Between a live 120/208 V bus and the earthed metal box of a surge protective device, an insulating barrier is needed that withstands 6 kV impulses and meets flame class V-0. It hangs on the lid's upright flange, flat from 57 to 78 mm above the mounting rails, under two M5 screws 70 mm apart and 70.5 mm up. Three copper tabs, 28 x 2 mm on a 70 mm pitch with undersides 23.5 mm up, are already fitted and must pass through it; their bushings have noses 38 mm wide and 15 mm high, centred 24.5 mm up, that stand 6.75 mm beyond the flange's face, the bus bolts are 34 mm from that face, the space along the bus is 350 mm, and we build 3,000 a year.

A thin folded sheet is enough, since nothing loads it. I use 0.8 mm PP V0: at about 20 kV/mm it holds 16 kV against the 6 kV asked. A steel-rule die cuts the blank and two hot folds shape it, which avoids a mould 260 mm long for 3,000 a year.

- **Lean.** Below a knee 67 mm up, the sheet leans out by 11°. At the top of the bushings' noses it then stands 35 x tan 11° = 6.8 mm out, just past their 6.75 mm. At 10° it would be 6.2 mm and foul them.
- **Windows.** Each is 35 x 9.5 mm, so the barrier slides on over the fitted tabs with 3.5 mm at each side. The nose behind is larger than the window and, with the sheet at its drawn height, backs it fully.
- **Slots.** Hot folds vary, so the screw holes are upright slots, 5.5 mm wide with 10 mm between end centres. The windows leave 5.5 mm below the tabs for the sheet to be raised.
- **Lip.** A 13.5 mm lip stiffens the lower edge and ends short of the bus bolts.

The part in build123d (millimetres):

```python
"""Barrier. The face that lies on the lid is x = 0."""

from math import cos, radians, sin, tan
from build123d import *

LID_SCREW_Y, LID_SCREW_Z = 35, 70.5
CLEAR_M5 = 5.5
BUS_PITCH = 70
PHASE_Y = (-BUS_PITCH, 0, BUS_PITCH)
BARRIER_L, BARRIER_T, BARRIER_TOP, BARRIER_LIP = 260, 0.8, 80, 13.5
BARRIER_KNEE, BARRIER_LEAN, KNEE_R, LIP_R = 67, 11, 10, 1
BARRIER_WINDOW, BARRIER_WINDOW_Z, BARRIER_SLOT = (35, 9.5), 22.5, 10
BARRIER_WINDOW_DROP = (BARRIER_KNEE - BARRIER_WINDOW_Z) / cos(radians(BARRIER_LEAN))

toe = -BARRIER_KNEE * tan(radians(BARRIER_LEAN))
with BuildPart() as barrier:
    with BuildSketch(Plane.XZ):
        with BuildLine() as back:
            Polyline((0, BARRIER_TOP), (0, BARRIER_KNEE), (toe, 0), (toe - BARRIER_LIP, 0))
            fillet(back.vertices().sort_by_distance((0, BARRIER_KNEE))[0], KNEE_R + BARRIER_T)
            fillet(back.vertices().sort_by_distance((toe, 0))[0], LIP_R + BARRIER_T)
            offset(amount=BARRIER_T, side=Side.RIGHT)
        make_face()
    extrude(amount=BARRIER_L / 2, both=True)
    with BuildSketch(Plane.YZ):
        with Locations([(y, LID_SCREW_Z - BARRIER_SLOT / 2) for y in (-LID_SCREW_Y, LID_SCREW_Y)]):
            SlotCenterToCenter(BARRIER_SLOT, CLEAR_M5, rotation=90)
    extrude(amount=-BARRIER_LIP, mode=Mode.SUBTRACT)
    slope = Plane((0, 0, BARRIER_KNEE), x_dir=(0, 1, 0), z_dir=(cos(radians(BARRIER_LEAN)), 0, -sin(radians(BARRIER_LEAN))))
    with BuildSketch(slope):
        with Locations([(y, -BARRIER_WINDOW_DROP) for y in PHASE_Y]):
            Rectangle(*BARRIER_WINDOW)
    extrude(amount=-BARRIER_T, mode=Mode.SUBTRACT)

result = barrier.part
```
